A robot's base has a 20 mm high slot between its deck and its top covers, through which a laser scanner looks out. Behind the scanner's view the slot must be closed, to hide the lift drive and keep dust out. This part closes the right half.

Datum: deck top, middle of the robot; x to the right, y to the rear.
- Deck: 4 mm sheet with M3 threads at x 79, y −1; x 143, y 120; x 95, y 233. Its edge runs about 160 mm out and 245 mm back.
- Covers: 3 mm shells, hollow and open below. Their lower edge is 20 mm up; its inner side lies at about y 255 in the middle of the back, and at about x 160 where y is 150. Above x 104, y 13 their inside is about 80 mm up.
- Column: its side is at x 40, from y −26 to y 9.
- Scanner at x 0, y −160. It must see at least 130° round from straight ahead on this side.
- The rear cover's frame ends at y 238. It is held by a 4.2 × 16 tapping screw from behind at x 60, 10.5 mm up.
- A second half meets this one at x 0.
- 100 a year.

What is needed is a low fence with a few solid spots, a lip and a screen shaped to the covers, so it is sintered in PA12 and painted black to vanish in the slot.

The fence is 5 mm thick and 19.8 mm high, so its top is 0.2 mm below the level of the covers' lower edge. It starts 0.3 mm from the middle at the back, follows the deck's edge round the corner and forward, and at y 62 turns in at about 45° toward the column. Seen from the scanner its outermost point lies 35° off straight back, so 145° stay free.

Three feet 4.6 mm high stand inside the fence on the deck's threads. An M3 × 8 screw then has 3.4 mm in the 4 mm deck and does not come out below.

At x 60 a 16 mm wide pad thickens the fence toward the cover's frame. The frame's screw passes 5.5 mm of it, with its head in a 9 mm counterbore, so the rear cover can be taken off from outside.

The low fence alone does not close the slot. With the slanting run as its front end it stops 28.5 mm short of the column, that run ends up to about 67 mm below the hollow covers, and at the back 6 to 8 mm stay open between fence and covers. Three additions bring these gaps down to about 1 mm:
- A straight piece runs from the slanting run across to x 41, 1 mm from the column.
- A 3 mm thick screen stands on this piece and on the slanting run. It follows the covers' inside at 1 mm and reaches about 87 mm above the deck at the column. The screw at x 79 then lies about 80 mm deep beside it and needs a driver with a 100 mm blade.
- A 2 mm thick lip along side and back reaches out under the covers' edge, up to 10.6 mm at the back. It overlaps the 3 mm edge by 2 mm and so stays hidden. It lies 1 mm below the edge, so that a cover that sits a little low does not rest on it, and 6.5 mm above the middle of the frame's screw, which a driver still reaches.

The model, in CadQuery:

```python
"""Slot wall right. Here x points to the robot's left, so this half lies at negative x; z counts from the floor, and the deck's top is at z 243."""

import math
import cadquery as cq

DECK_Z = (239, 243)
SLOT_TOP = 263
SHELL_WALL = 3
SEAM = 0.3
BEAM_HALF = 40  # the column's side
# The covers: rows are height, half width, how the sides spread toward the rear (per mille), front, rear
DOME_ROWS = [(253, 157, 62, -228, 260), (274, 151, 62, -216, 256), (296, 137, 70, -160, 251), (328, 105, 80, -38, 238), (353, 56, 40, 72, 208), (359, 26, 0, 115, 182)]
NOSE, TAIL, NOSE_FULL, TAIL_FULL = 0.325, 0.16, 3.3, 3  # the round ends' shares of the length, and how full they are
Z = cq.Vector(0, 0, 1)
CLEARANCE = {3: 3.4, 4.2: 4.7}
COUNTERBORE = {4.2: 9}

SLOT_WALL_FIX = [(79, -1), (143, 120), (95, 233)]
SLOT_WALL_GRIP = 4.6
RIB_X, RIB_BACK = (70, 60), 238
RIB_GRIP = 5.5  # the rear panel's are reached from behind, through the slot wall


def outline(corners):
    """A closed outline through corners (u, v) or (u, v, radius)."""
    points = [c[:2] for c in corners]
    sketch = cq.Sketch().polygon(points + points[:1])
    for u, v, radius in (c for c in corners if len(c) > 2):
        sketch = sketch.reset().vertices(cq.selectors.NearestToPointSelector((u, v, 0))).fillet(radius)
    return sketch.reset()


def prism(corners, bottom, top):
    """Extrudes a list of corners (x, y) along Z."""
    return cq.Workplane("XY", origin=(0, 0, bottom)).placeSketch(outline(corners)).extrude(top - bottom)


def rounded_end(half, reach, full, count=16):
    """Points of half a superellipse, from +half round to -half."""
    turns = [math.pi * k / count for k in range(count + 1)]
    sizes = [(abs(math.cos(t)) ** full + abs(math.sin(t)) ** full) ** (-1 / full) for t in turns]
    return [(half * r * math.cos(t), reach * r * math.sin(t)) for t, r in zip(turns, sizes)]


def plan(z, half, spread, front, rear):
    """The base's outline at one height: a round nose and a squarer tail, with straight sides between them."""
    nose, tail = NOSE * (rear - front), TAIL * (rear - front)
    ends = [[(-u, front + nose - v) for u, v in rounded_end(half, nose, NOSE_FULL)], [(u, rear - tail + v) for u, v in rounded_end(half, tail, TAIL_FULL)]]
    return [cq.Vector(x * (1 + spread / 1000 * y / half), y, z) for end in ends for x, y in end]


def skin(rings, wall, axis):
    """A smooth solid through rings of points; with a wall, the room that lies that far inside it."""
    count, last, moved = len(rings[0]), len(rings) - 1, []
    for j, ring in enumerate(rings):
        normals = []
        for i, point in enumerate(ring):
            steps = [(b - a).normalized() for a, b in ((ring[i - 1], point), (point, ring[(i + 1) % count]))]
            rises = [rings[k + 1][i] - rings[k][i] for k in (j - 1, j) if 0 <= k < last]
            rise = sum((r * (1 / r.Length**2) for r in rises), cq.Vector())
            normals.append((steps[0] + steps[1]).cross(rise).normalized())
        middle = sum(ring, cq.Vector()) * (1 / count)
        way = math.copysign(wall, normals[0].dot(ring[0] - middle))
        level = sum(n.dot(axis) for n in normals) / count
        if j in (0, last):
            normals = [n + axis * ((math.copysign(1, level) if abs(level) > 0.7 else level) - n.dot(axis)) for n in normals]
        moved.append([point - n * way for point, n in zip(ring, normals)])
    wires = []
    for ring in moved:
        nose, tail = ring[: count // 2], ring[count // 2 :]
        out, back = (tail[0] - nose[-1]).normalized(), (nose[0] - tail[-1]).normalized()
        ends = [
            cq.Edge.makeSpline(e, tangents=[a * (e[1] - e[0]).Length, b * (e[1] - e[0]).Length], parameters=list(range(len(e))), scale=False)
            for e, a, b in ((nose, back, out), (tail, out, back))
        ]
        wires.append(cq.Wire.assembleEdges([ends[0], cq.Edge.makeLine(nose[-1], tail[0]), ends[1], cq.Edge.makeLine(tail[-1], nose[0])]))
    return cq.Solid.makeLoft(wires)


def dome(wall=0):
    return cq.Workplane(obj=skin([plan(*row) for row in DOME_ROWS], wall, Z))


def make_slot_wall_left():
    end = BEAM_HALF + 1
    corners = [(SEAM, 249), (118, 243, 60), (160, 222, 25), (159, 150), (153, 62, 12), (72, -20), (end, -20)]
    inner = [(end, -15), (70, -15), (148, 64, 7), (154, 150), (155, 219, 20), (117, 238, 55), (SEAM, 244)]
    screen = [(end, -19), (71.6, -19), (192.8, 103.7), (190.7, 105.8), (70.3, -16), (end, -16)]
    lip = [(SEAM, 280), (200, 280), (200, 66), (151, 66), (156, 150), (155, 219), (117, 240), (SEAM, 246)]
    floor, foot_top = DECK_Z[1], DECK_Z[1] + SLOT_WALL_GRIP

    wall = prism(corners + inner, floor, SLOT_TOP - 0.2)
    # the screen on the front runs, 1 mm inside the covers
    wall = wall.union(prism(screen, SLOT_TOP - 2, 380).intersect(dome(SHELL_WALL + 1)))
    # the lip under the covers' edge, 1 mm short of their outer face
    wall = wall.union(prism(lip, SLOT_TOP - 3, SLOT_TOP - 1).intersect(dome(1)))

    # feet
    deck = cq.Workplane("XY", origin=(0, 0, floor))
    wall = wall.union(deck.pushPoints(SLOT_WALL_FIX[:1]).circle(15 / 2).extrude(SLOT_WALL_GRIP))
    wall = wall.union(prism([(136, 112, 4), (155, 112), (156, 128), (136, 128, 4)], floor, foot_top))
    wall = wall.union(prism([(87, 227, 3), (103, 227, 3), (103, 240), (87, 241)], floor, foot_top))
    wall = wall.union(
        cq.Workplane("XY").box(16, 244 - RIB_BACK, SLOT_TOP - 0.2 - floor, centered=False).translate((RIB_X[1] - 8, RIB_BACK, floor))
    )

    # screw holes
    wall = wall.cut(
        cq.Workplane("XY", origin=(0, 0, floor)).pushPoints(SLOT_WALL_FIX).circle(CLEARANCE[3] / 2).extrude(SLOT_WALL_GRIP + 0.5)
    )
    wall = wall.cut(
        cq.Workplane("XZ", origin=(RIB_X[1], RIB_BACK, 253.5)).circle(CLEARANCE[4.2] / 2).extrude(-(RIB_GRIP + 6))
    )
    wall = wall.cut(
        cq.Workplane("XZ", origin=(RIB_X[1], RIB_BACK + RIB_GRIP, 253.5)).circle(COUNTERBORE[4.2] / 2).extrude(-6)
    )
    return wall


result = make_slot_wall_left().mirror("YZ")
```
